Cleaners take the aerator out of a basin tap for descaling, and pliers would ruin its chrome. Pack a small tool with every tap: 20,000 a year.

The aerator's holder is a ring with a 20 mm bore. Its lower rim has four notches, 90° apart, each 2 mm wide and 1.5 mm deep. They run outward from the bore and end in a round at 11.1 mm from the axis. Inside the ring, the insert's face lies level with the notches' floors and must not be scratched across its middle.

Turning takes up to 1 N·m by hand. The tool lives in a wet cupboard and should be easy to hang up.

A flat plate that stands upright across the outlet reaches two opposite notches at once, so one blanked and pierced piece of 1 mm sheet is enough.

Its prongs reach 10.8 mm from the centre and so grip 0.8 mm of the ring's wall. They are 2.8 mm wide and 1.8 mm long, which keeps the edge between them clear of the insert's face. Both ends of the 40 mm plate have a pair.

At 1 N·m each prong pushes with 48 N. The plate twists at about 3 × 1,000 / (21.6 × 1²) = 139 MPa, so I take hard stainless 301, which also stands the wet cupboard.

The middle swells to 27 mm for the fingers, and a 5 mm hole hangs it up. Corners are rounded and the piece is tumbled.

The part in CadQuery (millimetres):

```python
"""Service key."""

import cadquery as cq

KEY_T, KEY_HOLE, KEY_CORNERS = 1, 5, [(15, 0, 30), (10.8, 14, 3), (10.8, 20, 0.5), (8, 20, 0.5), (8, 18.2, 0.5)]


def key_outline():
    """Corners (x, y, radius) of the key: two prongs at each end fit the sleeve's notches."""
    half = KEY_CORNERS + [(-x, y, r) for x, y, r in KEY_CORNERS[:0:-1]]
    return half + [(-x, -y, r) for x, y, r in half]


key = cq.Workplane("XY").polyline([c[:2] for c in key_outline()]).close().extrude(KEY_T)
for x, y, r in key_outline():
    key = key.edges("|Z").edges(cq.selectors.NearestToPointSelector((x, y, KEY_T / 2))).fillet(r)
key = key.faces(">Z").workplane(origin=(0, 0, KEY_T)).hole(KEY_HOLE)

result = key
```
